The carrier is the moving base of a shaking platform. It circles with a radius of 1.5 mm at up to 3,000 rpm (148 m/s²), so every gram counts. Make 3,000 a year.

Positions are from the middle bearing's axis; z 0 is the lower face of the bearings.

- Four 608 bearings (22 x 7 mm): one at the centre, bonded, and three at (±49, 28) and (0, -56). These three must float 0.1 mm on O-rings of 1.5 mm cord, because the carrier gets up to 65 K warmer than the plate below.
- A heat sink stands on top at z 10, held by M4 screws at (±61.5, ±41.5).
- Pull-down posts of 10 mm meet it from below at (±65, 0), z 0, with 266 N each and M5 screws from above.
- Two M4 threads for earth and cable clip at (±26, -60).
- Overturning moment from the load: 11.5 N m. A balance weight turns 3 mm below z 0.

Low mass with stiffness between scattered points suggests a thin web with ribs, and at this volume that is an aluminium die casting. The web is 3 mm, at the top where the heat sink stands. The ribs hang below it and end at z 1, clear of the balance weight.

They run where the forces go: from the centre to the three outer bearings, and from these and the pull-down points to the heat sink's screws. The two from the front bearing to the screws are 5 mm wide, the others 3.2 mm.

Pitch errors between the bearings would force the cranks, so all four seats are bored in one set-up. The middle one is 22.03 mm for the adhesive. The outer ones are 22.2 mm, which gives the 0.1 mm of float, with grooves 24.4 mm across that squeeze the cord from 1.5 to 1.2 mm. The web forms a lip over each bearing; on the outer three it passes on the downward pull.

The model, in build123d:

```python
"""Carrier."""

import math
from functools import cache
from build123d import *

WALL = 3
DRAFT = 1.5
IDLERS = [(-49, 28), (49, 28), (0, -56)]
BEARING_D = 22
BEARING_W = 7
LIP_D = 18
LEAD_IN = 0.5
BONDED_SEAT_D = 22.03
FLOAT_SEAT_D = 22.2
FLOAT_GROOVE = (24.4, 2)
CARRIER_H = 10
CARRIER_HUB = 29.5
SINK_SCREWS = [(x, y) for x in (-61.5, 61.5) for y in (-41.5, 41.5)]
CARRIER_STUDS = [(-26, -60), (26, -60)]
TIES = [(-65, 0), (65, 0)]
TIE_D = 10
SINK_L = 94
FOOT_X = 70


def tan(degrees):
    return math.tan(math.radians(degrees))


def both_halves(corners):
    return corners + [(-x, y) for x, y in reversed(corners)]


def outline(corners, radius):
    """A symmetric outline with round corners, from the corners of its right half."""
    with BuildSketch() as sketch:
        Polygon(*both_halves(corners), align=None)
        fillet(sketch.vertices(), radius)
    return sketch.sketch


def tapered(plane, width, height, radius, length, draft):
    """A rounded prism that stands on the plane and narrows by the draft (widens, if that is negative)."""
    with BuildPart() as prism:
        with BuildSketch(plane):
            RectangleRounded(width, height, radius)
        with BuildSketch(plane.offset(length)):
            less = abs(length) * tan(draft)
            RectangleRounded(width - 2 * less, height - 2 * less, radius - less if radius - less > 0.2 else radius)
        loft()
    return prism.part


def post(d, height, draft=DRAFT):
    """A drafted boss or core pin, d across at z = 0, that grows towards z = height."""
    wide = d / 2 + abs(height) * tan(draft)
    return Solid.make_cone(d / 2, wide, abs(height), Plane.XY if height > 0 else -Plane.XY)


@cache
def carrier_casting():
    seats, web, front, rear = [(0, 0), *IDLERS], CARRIER_H - WALL, SINK_SCREWS[::2], SINK_SCREWS[1::2]
    with BuildPart() as carrier:
        with BuildSketch(Plane.XY.offset(CARRIER_H)):
            add(outline([(13, -73), (FOOT_X + 1, -48), (FOOT_X + 1, SINK_L / 2)], 6))
        extrude(amount=-WALL, taper=3)
        rim = carrier.edges()
        ribs = [((0, 0), end, 3.2) for end in IDLERS] + [(*ends, 3.2) for ends in [*zip(IDLERS, rear), *zip(front, TIES)]] + [(IDLERS[2], end, 5) for end in front]
        for start, end, width in ribs:
            run = Vector(end) - Vector(start)
            add(tapered(Plane(Vector(*start, web) + run / 2, run, (0, 0, -1)), run.length, width, 1, web - 1, 3))
        with Locations(*seats):
            add(post(CARRIER_HUB, web, 3))
        with Locations(*SINK_SCREWS, *CARRIER_STUDS):
            add(post(8.5, web, 3))
        with Locations(*TIES):
            add(post(TIE_D, web, 3))
        fillet(carrier.edges().filter_by_position(Axis.Z, web - 0.1, web + 0.1) - rim, 1)
        with Locations(*[(x, y, web) for x, y in SINK_SCREWS + CARRIER_STUDS]):
            add(post(2.5, -web, 2), mode=Mode.SUBTRACT)
        with Locations(*[(x, y, CARRIER_H) for x, y in TIES]):
            add(post(5.4, -CARRIER_H, 2), mode=Mode.SUBTRACT)
        with Locations(*[(x, y, BEARING_W - 0.4) for x, y in seats]):
            add(post(BEARING_D - 1.6, 0.4 - BEARING_W, 3), mode=Mode.SUBTRACT)
        with Locations(*[(x, y, CARRIER_H) for x, y in seats]):
            add(post(LIP_D - 0.4, -WALL - 1, 3), mode=Mode.SUBTRACT)
    return carrier.part


def bearing_seat(d):
    """From z = 0 down, with a lead-in."""
    return turned((0, 0), (0, -BEARING_W), (d / 2, -BEARING_W), (d / 2, -LEAD_IN), (d / 2 + LEAD_IN, 0))


def turned(*corners):
    with BuildPart() as part:
        with BuildSketch(Plane.XZ):
            Polygon(*corners, align=None)
        revolve()
    return part.part


with BuildPart() as carrier:
    add(carrier_casting())
    for places, d in ((IDLERS, FLOAT_SEAT_D), ([(0, 0)], BONDED_SEAT_D)):
        with Locations(*places):
            add(bearing_seat(d), rotation=(180, 0, 0), mode=Mode.SUBTRACT)
    with Locations(*[(x, y, BEARING_W / 2) for x, y in IDLERS]):
        Cylinder(FLOAT_GROOVE[0] / 2, FLOAT_GROOVE[1], mode=Mode.SUBTRACT)
    with Locations(*SINK_SCREWS, *CARRIER_STUDS):
        Hole(2)

result = carrier.part
```
